A hand key turns this part, and it turns the scroll that moves a chuck's jaws: four key turns to one of the scroll. All lengths run outward from the chuck's axis, along the part's own axis, which crosses it at right angles.

The scroll has 32 straight bevel teeth, pressure angle 32 degrees, from 23 to 34.8, with its cone's apex where the axes cross. The chuck's body offers an 8 mm bore in its hub, from 11 to 17.5, and a 20 mm bore through its wall, from 35 to the rim at 50. A 3.9 mm pin crosses that bore at 42, its centre 9.6 off the part's axis, and must keep the part in while letting it turn. The key's tip is 7.8 square and 16 long.

Hand torque is 20 N m, 60 N m if someone abuses the key. Two per chuck, 2,000 a year.

Four to one against 32 teeth means 8 teeth. They are few and heavily loaded, so the pinion is 16MnCr5, turned, cut and case-hardened: hard flanks over a tough core.

It runs in two places, a 7.95 pivot in the hub and a 19.95 head in the wall, so the teeth between them are supported at both ends. Behind the teeth a neck, 12 across and 2 long, gives the cutter room to run out. It is the weakest section in torsion: at 60 N m, 16 x 60,000 / (π x 12³) = 177 MPa.

The pin runs in a groove 4.15 wide with its floor at 15 across. The socket, 8 square and 10 deep, passes under that groove and leaves 1.8 mm of wall at its corners. An 8.2 hole is drilled first and 1 mm deeper, so the square can be cut cleanly. The head ends at 49, inside the rim.

The model, in FreeCAD:

```python
"""Pinion."""

from math import acos, asin, atan, cos, degrees, radians, sin, tan

import FreeCAD as App
import Part
from FreeCAD import Vector

PLAY = 0.05  # running fits
EDGE = 0.5
PINION_TEETH = 8
SCROLL_TEETH = 32
PRESSURE_ANGLE = 32
PITCH_CONE = degrees(atan(PINION_TEETH / SCROLL_TEETH))
ADDENDUM_ANGLE = 2.9
PINION_D = 20
PINION_END = 49
PINION_NECK = 12
TOE, HEEL, HEAD_FROM, PIVOT_D, PIVOT_END = 23, 34, 36, 8, 13
SQUARE, SOCKET_DEPTH, SOCKET_PILOT = 8, 10, 8.2
PIN_AT = 42
PIN_OFF = 9.6
PIN_D = 4


def polar(r, angle, z):
    return Vector(r * cos(radians(angle)), r * sin(radians(angle)), z)


def chamfered(outline):
    """The (diameter, z) corners of a half section; a third number chamfers that corner."""
    corners = []
    for before, (d, z, *size), after in zip(outline[-1:] + outline, outline, outline[1:] + outline):
        ways = [Vector((other[0] - d) / 2, other[1] - z, 0).normalize() * size[0] for other in (before, after) if size]
        corners += [(d + 2 * way.x, z + way.y) for way in ways] or [(d, z)]
    return corners


def turned(outline):
    """Revolves a half section about Z."""
    points = [Vector(d / 2, 0, z) for d, z in chamfered(outline)]
    section = Part.Face(Part.makePolygon(points + points[:1]))
    return section.revolve(Vector(0, 0, 0), Vector(0, 0, 1), 360)


def pinion_gap(z):
    """The section of one gap between two spherical involute flanks, z from the apex."""
    pitch = radians(PITCH_CONE)
    base = asin(sin(pitch) * cos(radians(PRESSURE_ANGLE)))
    unwound = lambda cone: acos(cos(cone) / cos(base)) / sin(base) - acos(tan(base) / tan(cone))
    cones = [base + 0.002, pitch, pitch + radians(ADDENDUM_ANGLE + 0.2)]
    flank = [polar(z * tan(c), 90 / PINION_TEETH + degrees(unwound(c) - unwound(pitch)), z) for c in cones]
    other = [Vector(p.x, -p.y, z) for p in flank]
    root = Vector(flank[0].x - 0.9 * flank[0].y, 0, z)
    outside = Vector(1.2 * flank[-1].x, 0, z)
    return Part.Wire([
        Part.Arc(flank[0], flank[1], flank[2]).toShape(),
        Part.LineSegment(flank[2], outside).toShape(),
        Part.LineSegment(outside, other[2]).toShape(),
        Part.Arc(other[2], other[1], other[0]).toShape(),
        Part.Arc(other[0], root, flank[0]).toShape(),
    ])


TIP_SLOPE = 2 * tan(radians(PITCH_CONE + ADDENDUM_ANGLE))
HEAD_D, PIN_GROOVE_D, PIN_GROOVE_W = PINION_D - PLAY, 2 * PIN_OFF - PIN_D - 0.2, PIN_D + 0.15
PIN_GROOVE_FROM, PIN_GROOVE_TO = PIN_AT - PIN_GROOVE_W / 2, PIN_AT + PIN_GROOVE_W / 2
PINION = [(0, PIVOT_END), (PIVOT_D - PLAY, PIVOT_END, EDGE), (PIVOT_D - PLAY, TOE), (TOE * TIP_SLOPE, TOE), (HEAD_D, HEAD_D / TIP_SLOPE),
          (HEAD_D, HEEL), (PINION_NECK, HEEL), (PINION_NECK, HEAD_FROM), (HEAD_D, HEAD_FROM), (HEAD_D, PIN_GROOVE_FROM),
          (PIN_GROOVE_D, PIN_GROOVE_FROM), (PIN_GROOVE_D, PIN_GROOVE_TO), (HEAD_D, PIN_GROOVE_TO), (HEAD_D, PINION_END, EDGE), (0, PINION_END)]

gap = Part.makeLoft([pinion_gap(TOE - 1), pinion_gap(HEEL + 1)], True, False)
# the seam of the turned blank lies in a gap, so each tooth tip stays whole
pinion = turned(PINION).rotated(Vector(0, 0, 0), Vector(0, 0, 1), 180 / PINION_TEETH)
for i in range(PINION_TEETH):
    pinion = pinion.cut(gap.rotated(Vector(0, 0, 0), Vector(0, 0, 1), (180 + 360 * i) / PINION_TEETH))
pinion = pinion.cut(Part.makeBox(SQUARE, SQUARE, SOCKET_DEPTH, Vector(-SQUARE / 2, -SQUARE / 2, PINION_END - SOCKET_DEPTH)))
pinion = pinion.cut(Part.makeCylinder(SOCKET_PILOT / 2, SOCKET_DEPTH + 1, Vector(0, 0, PINION_END - SOCKET_DEPTH - 1)))

result = pinion
Part.show(result)
```
